Two bars span a gait trainer's lifting portal, one below the carriage and one above. One piece should serve both, turned over. The uprights' inner faces are 490 mm apart.

Positions run along the bar from its middle. On the carriage side, 25 mm guide shafts enter at ±213, drawn down by M8 screws from the far side, and the lift screw's bearing block takes two M6 at ±23. The screw's drive shaft, or a hand key, passes through at 0 and needs 18 mm. On the far side hangs a gear motor with M6 threads at ±45, screwed on from the carriage side. The patient's side takes two M4 for a case at ±110 and M6 set screws against the shafts at ±213. On that side a 6 mm plate is welded over each end of the bar, from 190 outward; it is screwed to the upright's face and holds the set screw's thread, so the bar needs only a clearance hole there. The opposite side takes M4 clips at 148 and 192, on one half only. The lift screw loads the middle with 2,400 N. Make 120 a year.

A box section gives four flat faces for all these fixings, so I saw the bar from S355 tube, 50 mm high, 40 mm deep, with a 2 mm wall. At 488 mm long it has 1 mm free at each end.

Taken as simply supported, 2,400 N at mid-span gives 294 N m. The 18 mm hole through both walls leaves a section modulus of about 3,000 mm³ there, so the stress is 98 MPa, under a third of yield.

- Each guide shaft passes the near wall through a 25.2 mm hole and stands on the far wall, where the M8 screw pulls it down.
- The motor's screws drop through 12 mm holes in the near wall, and their heads bear on the far one.
- A 2 mm wall holds too little thread, so the block, case and clips get countersunk rivet nuts.

All the holes are drilled in a jig, so both bars match. Cut ends are broken by 0.3 mm for the hands that touch them.

The part in build123d (millimetres):

```python
"""Cross bar. The face toward the carriage is +z; the top bar is the same piece upside down."""

from collections import defaultdict, namedtuple
from build123d import *

X = Vector(1, 0, 0)
Z = Vector(0, 0, 1)
Tube = namedtuple("Tube", "w h wall r")  # hollow section; w lies on the axis after the tube's own


def grid(a, b, centre=(0, 0)):
    """Holes a by b apart; a pair if one of the two is 0."""
    return sorted({(centre[0] + i * a / 2, centre[1] + j * b / 2) for i in (-1, 1) for j in (-1, 1)})


EDGE_BREAK = 0.3  # cut metal edges that a hand or a strap meets are chamfered by this much, or tumbled
CLEARANCE = {2.5: 2.9, 3: 3.4, 4: 4.5, 5: 5.5, 6: 6.6, 8: 9, 10: 11}
RivetNut = namedtuple("RivetNut", "hole head length")  # countersunk, as set in a wall of RIVET_GRIP
RIVET_NUTS = {4: RivetNut(6.1, 8, 10), 6: RivetNut(9.1, 11, 12)}
RIVET_GRIP = 2
UPRIGHT, PORTAL_X, UPRIGHT_Y = Tube(40, 60, RIVET_GRIP, 5), 620, 275
CROSS_BAR, CROSS_BAR_Z = Tube(50, 40, RIVET_GRIP, 5), (525, 1355)
CROSS_BAR_L = 2 * UPRIGHT_Y - UPRIGHT.h - 2
SHAFT_D, SHAFT_X, SHAFT_Y = 25, PORTAL_X, 213
BEARING_BLOCK_HOLES = grid(0, 46)
LIFT_MOTOR_HOLES = grid(0, 90)
KEY_CLIP_Y = (148, 192)
CASE_Z = 360
CASE_BAR_SCREWS = grid(220, 0, (0, CROSS_BAR_Z[0] - CASE_Z))


def on_x(x, spots):
    return [Vector(x, y, z) for y, z in spots]


def on_z(z, spots):
    return [Vector(x, y, z) for x, y in spots]


def about(size):
    return -size / 2, size / 2


def rod(points, way, d, length, mode=Mode.ADD):
    with Locations([Plane(p, z_dir=way) for p in points]):
        Cylinder(d / 2, length, align=(Align.CENTER, Align.CENTER, Align.MIN), mode=mode)


def drill(points, way, d, depth):
    rod(points, way, d, depth, Mode.SUBTRACT)


def clear(points, way, size, depth):
    drill(points, way, CLEARANCE[size], depth)


def bevel(points, way, mouth, throat, mode=Mode.SUBTRACT):
    with Locations([Plane(p, z_dir=way) for p in points]):
        Cone(mouth / 2, throat / 2, (mouth - throat) / 2, align=(Align.CENTER, Align.CENTER, Align.MIN), mode=mode)


def rivet_nut_seats(points, way, size):
    hole, head, _ = RIVET_NUTS[size]
    drill(points, way, hole, RIVET_GRIP)
    bevel(points, way, head, hole - 1)


def prism(sketch, span, plane=Plane.XY, mode=Mode.ADD):
    """The sketch extruded between two heights over the plane."""
    return extrude(plane.offset(span[0]) * sketch, span[1] - span[0], dir=plane.z_dir, mode=mode)


def outline(corners, r=0):
    with BuildSketch() as sketch:
        Polygon(*corners, align=None)
        if r:
            fillet(sketch.vertices(), r)
    return sketch.sketch


def rounded(a, b, r):
    """A rectangle between two a and two b, with round corners."""
    return outline([(a[0], b[0]), (a[1], b[0]), (a[1], b[1]), (a[0], b[1])], r)


def hollow_section(tube, span, plane):
    prism(rounded(about(tube.w), about(tube.h), tube.r), span, plane)
    prism(tube_bore(tube), span, plane, Mode.SUBTRACT)


def tube_bore(tube, inset=0):
    wall = tube.wall + inset
    return rounded(about(tube.w - 2 * wall), about(tube.h - 2 * wall), max(tube.r - wall, 1))


def break_edges(part, t):
    """Chamfers the cut edges on both faces of a sheet, or of a tube's wall, that is t thick."""
    normals = defaultdict(list)
    for face in part.faces():
        for edge in face.edges():
            normals[edge].append(face.normal_at(edge @ 0.5))
    chamfer([edge for edge, (a, b) in normals.items() if a.get_angle(b) > 45 and abs(edge.length - t) > 0.01], EDGE_BREAK)


def key_clip_nuts():
    return on_x(CROSS_BAR.h / 2, [(-y, 0) for y in KEY_CLIP_Y])


half, shafts = CROSS_BAR.w / 2, grid(0, 2 * SHAFT_Y, (SHAFT_X - PORTAL_X, 0))
with BuildPart() as part:
    hollow_section(CROSS_BAR, about(CROSS_BAR_L), Plane.ZX)
    break_edges(part, CROSS_BAR.wall)
    drill(on_z(half, shafts), -Z, SHAFT_D + 0.2, CROSS_BAR.wall)
    clear(on_z(-half, shafts), Z, 8, CROSS_BAR.wall)
    clear(on_x(-CROSS_BAR.h / 2, grid(2 * SHAFT_Y, 0)), X, 6, CROSS_BAR.wall)
    drill([(0, 0, half)], -Z, 18, CROSS_BAR.w)
    clear(on_z(-half, LIFT_MOTOR_HOLES), Z, 6, CROSS_BAR.wall)
    drill(on_z(half, LIFT_MOTOR_HOLES), -Z, 12, CROSS_BAR.wall)
    rivet_nut_seats(on_z(half, BEARING_BLOCK_HOLES), -Z, 6)
    rivet_nut_seats(on_x(-CROSS_BAR.h / 2, [(y, 0) for y, _ in CASE_BAR_SCREWS]), X, 4)
    rivet_nut_seats(key_clip_nuts(), -X, 4)

result = part.part
```
